A small display module has to be held against the underside of a 1.5 mm deck in a robot arm's base. Its circuit board measures 12.5 × 36 × 1 mm, and a connector 7 × 9.8 mm in plan and 6.4 mm deep hangs from it, 4 mm off the board's middle along its length. Two M2 screws come down through the deck on the module's long centre line, 39.5 mm apart. The power socket's hexagon nut, 10 mm across flats and 2 mm thick, sits under the same deck: its centre is 27.5 mm from the module's middle along its length, past the end away from the connector, and 0.5 mm to one side. The load is the module's 2.5 g and the push of a hand-fitted plug; the arm works indoors. We need 2,000 a year.

The two screws lie beyond the ends of the module's board, so the part bridges it from below and clamps it to the deck.

I cut a 14 × 42.8 mm strip from 3 mm 5052-H32 by laser. A seat 36.3 mm long and 1 mm deep is then milled straight across. This leaves a pad at each end that bears on the deck, so the screws tighten metal against metal while the 1 mm board just fills the seat. The pads keep the full 3 mm, which gives M2 threads 3/0.4 = 7.5 turns and makes nuts needless.

An opening of 8 × 10.8 mm, placed 4 mm off the middle, lets the connector through with 0.5 mm all round. The corners are cut back towards the screws.

The power socket's nut sets the strip's length. The nut's corners reach 10/√3 = 5.77 mm from its centre. A strip of 44.5 mm would end 27.5 − 22.25 = 5.25 mm from that centre, so the two would collide by 0.5 mm unless the nut stopped with a flat towards the strip. At 42.8 mm the end lies 27.5 − 21.4 = 6.1 mm away: that clears the corners by 0.3 mm and leaves 0.65 mm of metal beyond each thread.

The part in CadQuery (millimetres):

```python
"""Display strap."""

import cadquery as cq

PLATE = 3
DISPLAY_BOARD = (12.5, 36, 1)
DISPLAY_SCREWS = 39.5
DISPLAY_PORT = (-4, 7, 9.8, 6.4)  # y, depth, width and height of the socket under it
STRAP = (14, 42.8)  # short enough to clear the corners of the power socket's nut
SIDES = (1, -1)

STRAP_TAPS = [(0, j * DISPLAY_SCREWS / 2) for j in SIDES]


def strap_outline():
    length, width = STRAP[1] / 2, STRAP[0] / 2
    outline = (
        cq.Workplane("XY")
        .polyline([(width, length - 4), (3, length), (-3, length), (-width, length - 4), (-width, 4 - length), (-3, -length), (3, -length), (width, 4 - length)])
        .close()
        .extrude(PLATE)
        .edges("|Z")
        .fillet(1)
    )
    port = (
        cq.Workplane("XY", origin=(0, DISPLAY_PORT[0], 0))
        .rect(DISPLAY_PORT[1] + 1, DISPLAY_PORT[2] + 1)
        .extrude(PLATE)
        .edges("|Z")
        .fillet(0.4)
    )
    return outline.cut(port)  # passes the display's socket


STRAP_SEAT = DISPLAY_BOARD[1] + 0.3


def make_display_strap():
    # the display's board lies between two pads that bear on the deck
    seat = (
        cq.Workplane("XY", origin=(0, 0, PLATE))
        .rect(STRAP[0], STRAP_SEAT)
        .extrude(-DISPLAY_BOARD[2])
    )
    taps = cq.Workplane("XY").pushPoints(STRAP_TAPS).circle(2 / 2).extrude(PLATE)
    return strap_outline().cut(seat).cut(taps)


result = make_display_strap()
```
